Four keys on top of a robotic mower, pressed by wet or gloved fingers.

Datum: the circuit board's upper face, z up.
- The housing's top is 2.6 mm thick, with its underside at z 8.8. It has four round holes of 12.6 mm in a row, 18 mm apart.
- Under each hole the board carries a push switch about 5.5 mm high, which needs a fraction of a millimetre of travel.
- Board and housing are screwed together, and the keypad lies between them.
- Water from a hose must not get through the holes (IP55).
- Room: 28 mm across the row and 82 mm along it.
- Sun, frost, garden chemicals.
- Yearly need: 20,000.

Separate buttons would need four seals. A single silicone mat makes keys, return springs and seal in one pressing, and silicone stays soft in frost and sun.

The mat measures 22 x 76 mm and has a rim 2 mm thick that stands on the board. A bead runs along the top of the rim. Free, rim and bead are 10 mm high, and the housing leaves 8.8 mm. Screwing the board on therefore squeezes them by about an eighth all round, and water that enters the holes stays on top of the mat.

The keys are 12 mm across, 0.3 mm clear of their holes all round, and stand 2 mm proud so that a glove finds them. Round each key the mat is only 1 mm thick and gives way by a millimetre. A 3.6 mm peg under the key ends at z 5.7, just above the switch. The key is hollow round the peg, which keeps the rubber even in thickness.

These heights are those of the fitted mat. The program draws keys, hollows and pegs 0.8 mm higher, because the squeeze also lowers the mat. The rim is 9 mm high under its bead and shortens by about an eighth, so the mat's top face comes to z 7.9 and not to the 8.7 of the program. Without the 0.8 mm the pegs would end at z 4.9, 0.6 mm below the tops of the switches, and could hold them pressed; the keys would stand only 1.2 mm proud.

CAD program (build123d, mm):

```python
"""Keypad, drawn unsqueezed in the mower's axes: the board's upper face is at z = 220.6, and the row of keys runs along y at x = 52."""

import math
from build123d import *

WALL = 2.6  # wall of the inner mouldings
DRAFT, BOSS_DRAFT = 0.7, 1  # of walls and of bosses, degrees
CONSOLE_Z = 232
PANEL_AT = (96, 0, 219)
KEY_X, KEY_PITCH, KEYS, KEY_D = 52, 18, 4, 12


def rect(length, width, radius=0.0, at=(0, 0)):
    return [(at[0] + i * length / 2, at[1] + k * width / 2, radius) for i, k in ((1, 1), (-1, 1), (-1, -1), (1, -1))]


def lean(height, draft=DRAFT):
    return abs(height) * math.tan(math.radians(draft))


def outline(corners, z=0.0, grow=0.0):
    """A wire through counter-clockwise corners (x, y, radius), moved outward by grow."""
    points, turns = [Vector(c[0], c[1], z) for c in corners], []
    for k, corner in enumerate(corners):
        u, v = (points[k] - points[k - 1]).normalized(), (points[(k + 1) % len(points)] - points[k]).normalized()
        angle = math.atan2(u.cross(v).Z, u.dot(v))
        tip = points[k] + (u + v).cross(Vector(0, 0, 1)) * (grow / (1 + u.dot(v)))
        radius = max(corner[2] + grow * math.copysign(1, angle), 0.2) if corner[2:] and corner[2] else 0
        reach = radius * abs(math.tan(angle / 2))
        turns.append((tip - u * reach, u, tip + v * reach))
    edges = []
    for (start, way, end), following in zip(turns, turns[1:] + turns[:1]):
        if (end - start).length > 1e-6:
            edges.append(Edge.make_tangent_arc(start, way, end))
        if (following[0] - end).length > 1e-6:
            edges.append(Edge.make_line(end, following[0]))
    return Wire(edges)


def Lofted(*sections, on=Plane.XY, mode=Mode.ADD):
    """A solid ruled through outlines, each given as (corners, z) or (corners, z, grow)."""
    return BasePartObject(Solid.make_loft([on * outline(*s) for s in sections], ruled=True), mode=mode)


def Slab(corners, z0, z1, grow=0.0, draft=DRAFT, on=Plane.XY, mode=Mode.ADD):
    """An outline drawn from z0 to z1; it narrows by the draft on the way."""
    return Lofted((corners, z0, grow), (corners, z1, grow - lean(z1 - z0, draft)), on=on, mode=mode)


def Turned(profile, on=Plane.XY, mode=Mode.ADD):
    """A profile of (r, z) or (r, z, radius) revolved about the sketch plane's normal."""
    return BasePartObject(on * Solid.revolve(Face(Plane.XZ * outline(profile)), 360, Axis.Z), mode=mode)


def Peg(d, z0, z1, draft=BOSS_DRAFT, on=Plane.XY, mode=Mode.ADD):
    """A boss of diameter d at its free end z1, with draft back to its root z0."""
    return Turned([(0, z0), (d / 2 + lean(z1 - z0, draft), z0), (d / 2, z1), (0, z1)], on, mode)


def Bore(d, z0, z1, draft=0.0, on=Plane.XY):
    """A hole from its mouth z0 to its floor z1, where it has the diameter d."""
    return Peg(d, z0, z1, draft, on, Mode.SUBTRACT)


KEY_PLACES = [(KEY_X, (k - (KEYS - 1) / 2) * KEY_PITCH) for k in range(KEYS)]

plan, board, top = rect(22, KEYS * KEY_PITCH + 4, 4, (KEY_X, 0)), PANEL_AT[2] + 1.6, CONSOLE_Z - WALL - 0.1
sink = 0.8  # the squeeze lowers the mat by this much, so keys, hollows and pegs are drawn higher
with BuildPart() as keypad:
    Slab(plan, board - 0.3, top, draft=1)
    Slab(plan, board - 0.3, top - 1, grow=-2, draft=1, mode=Mode.SUBTRACT)
    with BuildPart():  # the sealing bead; between lid and board the rim is squeezed by an eighth
        Slab(plan, top, top + 1, grow=-0.3, draft=12)
        Slab(plan, top, top + 1, grow=-2, draft=-12, mode=Mode.SUBTRACT)
    with Locations(*KEY_PLACES):
        Turned([(0, top), (KEY_D / 2, top), (KEY_D / 2 - 0.2, CONSOLE_Z + 2 + sink, 1.5), (0, CONSOLE_Z + 2 + sink)])
        Bore(8, top - 1, CONSOLE_Z - 0.5 + sink, draft=2)
        Peg(3.6, CONSOLE_Z - 0.5 + sink, board + 5.7 + sink, draft=2)

result = keypad.part
```
